This is the housing of a four-jaw air gripper, and its cylinder too. Heights are from the rear face.

- Adapter: 34 mm spigot, under 2 high; M5 from behind or M4 from the front on 38 x 25; 3 mm pin at radius 22, between bolts 38 apart.
- Rear cover, 33.9 x 3.6, held from height 3.5 by a 1.5 mm DIN 472 ring.
- Piston for a 32 bore, its front reaching 21.8.
- Wedge: 9.94 rod, sealed by a 9.8 x 1.9 O-ring; 22.94 head, moving between 29.1 and 39.5.
- Four radial jaws at 90°, soles at 31.5: foot 13 x 5.93, neck 7.98. Each carries 85 N, 43.5 above its sole.
- Front plate, 35.2 x 2, its face at 42; four M2.5 screws at radius 14.
- Two M5 air ports, 0.7 MPa.
- Two round 4 mm switches, sensing a magnet on the piston.

Mass matters. 2,000 a year.

The switches need a non-magnetic wall and the mass must stay low, so the body is aluminium. It is sawn from an extruded round that already has both switch channels, then turned from each end and milled. Hard anodising gives the steel jaws and wedge a surface to slide on.

A 6.2 mm wall divides cylinder from wedge cavity, guides the rod and holds its seal. The front port lies level with this wall and reaches the cylinder through a cross drilling, so the piston never covers it.

Two crossing T-slots make all four guides. The neck slot is 8.05 wide and the foot slot 14 x 6, so the neck guides sideways and the flanges take the tilt. Notches for the M4 heads leave 1.5 mm beside these slots, to be tested. The wall behind the switches is 3.1 mm at the bore and 2.1 beside the cover, where 0.7 MPa makes only 0.7 × 17 / 2.1 = 5.7 MPa.

The part in CadQuery (millimetres):

```python
"""Body."""

from math import atan2, cos, degrees, radians, sin, tan
import cadquery as cq

EDGE = 0.3  # edge break and lead-in
SLOT_PLAY = 0.07
DRILL_POINT = 140
TAP_DRILL = {2.5: 2.05, 4: 3.3, 5: 4.2}  # ISO metric coarse
MOUTH = 0.4  # a tapped hole's countersink is this much wider than its thread
BODY_D, BODY_L, NOSE_CHAMFER = 55, 42, 2
LINE_Z, LINE_W, LINE_DEPTH = 30, 0.5, 0.3  # fine groove behind the jaw slots
JAWS = 4
SLOT_Z, SLOT_H, SLOT_W, SEAT_W, RELIEF = 31.5, 6, 14, 8, 0.5  # T-slots
JAW_NECK = SEAT_W - 0.02  # the finger seat, in the middle of 8 h9
NECK_W = JAW_NECK + SLOT_PLAY
ROOT_R = 0.5  # radius between a jaw's neck and flanges, and the chamfer on the slot's lips that clears it
MOUNT_X, MOUNT_Y, NOTCH_W, NOTCH_DEPTH = 38, 25, 8, 9  # notches for ISO 4762 M4 heads
MOUNT_M, MOUNT_DEPTH = 5, 10  # M5 from the rear, drilled through for M4 from the front
DOWEL_D, DOWEL_DEPTH, DOWEL_R = 3, 3.6, 22  # 3 H9, for an ISO 2338 pin set 3 deep
CHANNEL_ANGLE, CHANNEL_W, CHANNEL_FLOOR, CHANNEL_R = 35, 9, 23.5, 0.4  # switch channel, from the lower jaw
CHANNEL_ANGLES = (270 + CHANNEL_ANGLE, 270 - CHANNEL_ANGLE)
SWITCH_D, SWITCH_R, SWITCH_MOUTH = 4.2, 21.2, 3  # keyhole for a round 4 mm cylinder switch
PORT_ANGLE, PORT_Z, SPOT_D, SPOT_DEPTH = 20, 24.5, 8.5, 0.8  # closing port, from the upper jaw
PORT_M, PORT_THREAD, PORT_DRILLED = 5, 5, 6.5  # M5 x 0.8 for a push-in fitting
REAR_PORT_Z = 7.8  # opening port; its airway cuts through the cover's seat and ends within the bore's lead-in
PORTS = ((90 - PORT_ANGLE, PORT_Z), (90 + PORT_ANGLE, REAR_PORT_Z))
AIRWAY_D, RISER_D, RISER_R = 1.5, 2.5, 14  # cross drilling to the rod side
BORE_D = 32  # the gripper's size
BORE_END, WALL = 22.3, 6.2  # dividing wall, which guides the rod
BORE_LEAD, BORE_LEAD_L = 0.5, 1.4  # lead-in for the piston seal
RECESS_D, RECESS_DEPTH = 34, 2  # locating recess 34 H9
RING_T, RING_GROOVE_D, RING_GROOVE_W = 1.5, 35.7, 1.7  # DIN 472 ring for a 34 bore; coated, the groove is 1.6 H13
GROOVE_LEAD, GROOVE_LEAD_L = 0.35, 0.6  # leads the cover seal out of the ring's groove
ROD_D, CAVITY_D = 10, 23  # the wedge's two bearings: its rod runs in the wall, its head in the cavity
ROD_GROOVE_D = 13.3
ROD_GROOVE_W = 2.3
CAVITY_Z = BORE_END + WALL
ROD_SEAL_Z = BORE_END + WALL / 2
COVER_T = 3.6
COVER_FLOAT = 0.3
COVER_Z = RECESS_DEPTH + RING_T
SEAT_Z = COVER_Z + COVER_T + COVER_FLOAT
PLATE_D = 35.2
PLATE_T = 2
PLATE_SEAT_D = PLATE_D + 0.6
SCREW_M = 2.5
SCREW_R, SCREW_ANGLE, SCREW_THREAD, SCREW_DRILLED = 14, 45, 5, 6.5
PLATE_Z = BODY_L - PLATE_T
MOUNTS = [(i * MOUNT_X / 2, j * MOUNT_Y / 2) for i, j in ((1, 1), (-1, 1), (-1, -1), (1, -1))]
SPOT_R = BODY_D / 2 - SPOT_DEPTH
AIRWAY_DEPTHS = (SPOT_R - RISER_R, SPOT_R - BORE_D / 2 + 0.5)
RISER_DEPTH = PORT_Z + AIRWAY_D / 2 - BORE_END


def polar(r, angle):
    return r * cos(radians(angle)), r * sin(radians(angle))


def point_length(d):
    return d / 2 / tan(radians(DRILL_POINT / 2))


def turned(profile):
    """A solid of revolution about Z from (radius, z) corners."""
    return cq.Workplane("XZ").polyline(profile).close().revolve(360, (0, 0, 0), (0, 1, 0))


def drilled(d, depth):
    """A blind hole down from z = 0, with the drill's point."""
    return turned([(0, 0), (0, -depth - point_length(d)), (d / 2, -depth), (d / 2, 0)])


def tapped(m, thread, depth):
    """A tapped hole down from z = 0: countersink, thread, tap drill and its point."""
    core, sink = TAP_DRILL[m] / 2, MOUTH / 2
    return turned([(0, 0), (0, -depth - point_length(2 * core)), (core, -depth), (core, -thread), (m / 2, -thread), (m / 2, -sink), (m / 2 + sink, 0)])


def upward(tool, x, y, z=0):
    """A hole turned over, to go up from (x, y, z)."""
    return tool.rotate((0, 0, 0), (1, 0, 0), 180).translate((x, y, z))


def at_port(tool, angle, z):
    """A tool on a port's spot face, with its Z axis outward."""
    return tool.rotate((0, 0, 0), (0, 1, 0), 90).translate((SPOT_R, 0, z)).rotate((0, 0, 0), (0, 0, 1), angle)


r, recess, bore, rod, cavity, seat = (d / 2 for d in (BODY_D, RECESS_D, BORE_D, ROD_D, CAVITY_D, PLATE_SEAT_D))
ring_end = RECESS_DEPTH + RING_GROOVE_W
gland = ROD_SEAL_Z - ROD_GROOVE_W / 2, ROD_SEAL_Z + ROD_GROOVE_W / 2

# The extruded profile: a round with two switch channels
channel = (
    cq.Workplane("XY")
    .moveTo(SWITCH_R, 0).circle(SWITCH_D / 2).extrude(BODY_L)
    .moveTo(SWITCH_R + SWITCH_D / 2, 0).rect(SWITCH_D, SWITCH_MOUTH).extrude(BODY_L)
    .moveTo(CHANNEL_FLOOR + BODY_D / 8, 0).rect(BODY_D / 4, CHANNEL_W).extrude(BODY_L)
)
body = cq.Workplane("XY").circle(r).extrude(BODY_L)
for angle in CHANNEL_ANGLES:
    body = body.cut(channel.rotate((0, 0, 0), (0, 0, 1), angle))
body = body.edges("|Z").filter(lambda e: e.Center().y < -1).fillet(CHANNEL_R)

# Turned outside: rear edge, fine groove and nose
body = body.cut(turned([(r - EDGE, 0), (r + EDGE, 0), (r + EDGE, 2 * EDGE)]))
body = body.cut(turned([(r - LINE_DEPTH, LINE_Z), (r + 1, LINE_Z), (r + 1, LINE_Z + LINE_W), (r - LINE_DEPTH, LINE_Z + LINE_W)]))
body = body.cut(turned([(r - NOSE_CHAMFER, BODY_L), (r + 1, BODY_L - NOSE_CHAMFER - 1), (r + 1, BODY_L)]))

# Recess, ring groove, cover seat, cylinder, rod guide with its gland, wedge cavity and plate seat
body = body.cut(turned([
    (0, 0), (recess + EDGE, 0), (recess, EDGE), (recess, RECESS_DEPTH), (RING_GROOVE_D / 2, RECESS_DEPTH), (RING_GROOVE_D / 2, ring_end),
    (recess + GROOVE_LEAD, ring_end), (recess, ring_end + GROOVE_LEAD_L), (recess, SEAT_Z),
    (bore + BORE_LEAD, SEAT_Z), (bore, SEAT_Z + BORE_LEAD_L), (bore, BORE_END),
    (rod, BORE_END), (rod, gland[0]), (ROD_GROOVE_D / 2, gland[0]), (ROD_GROOVE_D / 2, gland[1]), (rod, gland[1]),
    (rod, CAVITY_Z - EDGE), (rod + EDGE, CAVITY_Z), (cavity, CAVITY_Z), (cavity, PLATE_Z - EDGE), (cavity + EDGE, PLATE_Z),
    (seat, PLATE_Z), (seat, BODY_L - EDGE), (seat + EDGE, BODY_L), (0, BODY_L)]))

# Two T-slots, crossing
neck, lip_z = NECK_W / 2, SLOT_Z + SLOT_H
half_slot = [
    (neck, SLOT_Z - RELIEF), (neck, SLOT_Z), (SLOT_W / 2, SLOT_Z), (SLOT_W / 2, lip_z),
    (neck + ROOT_R, lip_z), (neck, lip_z + ROOT_R), (neck, BODY_L + SLOT_H)]
slot = half_slot + [(-x, z) for x, z in reversed(half_slot)]
for plane in ("YZ", "XZ"):
    body = body.cut(cq.Workplane(plane).polyline(slot).close().extrude(BODY_D, both=True))

# Notches for the heads of the mounting bolts
notch = (
    cq.Workplane("XY")
    .moveTo(NOTCH_W, -NOTCH_W / 2)
    .lineTo(0, -NOTCH_W / 2)
    .threePointArc((-NOTCH_W / 2, 0), (0, NOTCH_W / 2))
    .lineTo(NOTCH_W, NOTCH_W / 2)
    .close()
    .extrude(NOTCH_DEPTH)
)
for x, y in MOUNTS:
    body = body.cut(notch.rotate((0, 0, 0), (0, 0, 1), degrees(atan2(y, x))).translate((x, y, BODY_L - NOTCH_DEPTH)))

# Mounting threads and dowel hole
for x, y in MOUNTS:
    body = body.cut(upward(tapped(MOUNT_M, MOUNT_DEPTH, BODY_L), x, y))
dowel_sink = DOWEL_D / 2 + EDGE
body = body.cut(upward(drilled(DOWEL_D, DOWEL_DEPTH), 0, -DOWEL_R))
body = body.cut(upward(turned([(0, 0), (0, -dowel_sink), (dowel_sink, 0)]), 0, -DOWEL_R))

# Threads for the front plate
for i in range(JAWS):
    x, y = polar(SCREW_R, SCREW_ANGLE + i * 360 / JAWS)
    body = body.cut(tapped(SCREW_M, SCREW_THREAD, SCREW_DRILLED).translate((x, y, PLATE_Z)))

# Ports: chamfered spot face, thread and airway
spot = turned([(0, 0), (SPOT_D / 2, 0), (SPOT_D / 2 + 2 * SPOT_DEPTH, 2 * SPOT_DEPTH), (0, 2 * SPOT_DEPTH)])
for port, depth in zip(PORTS, AIRWAY_DEPTHS):
    for tool in (spot, tapped(PORT_M, PORT_THREAD, PORT_DRILLED), drilled(AIRWAY_D, depth)):
        body = body.cut(at_port(tool, *port))

# Riser from the cylinder's end to the closing port's airway
body = body.cut(upward(drilled(RISER_D, RISER_DEPTH), *polar(RISER_R, PORTS[0][0]), BORE_END))

result = body
```
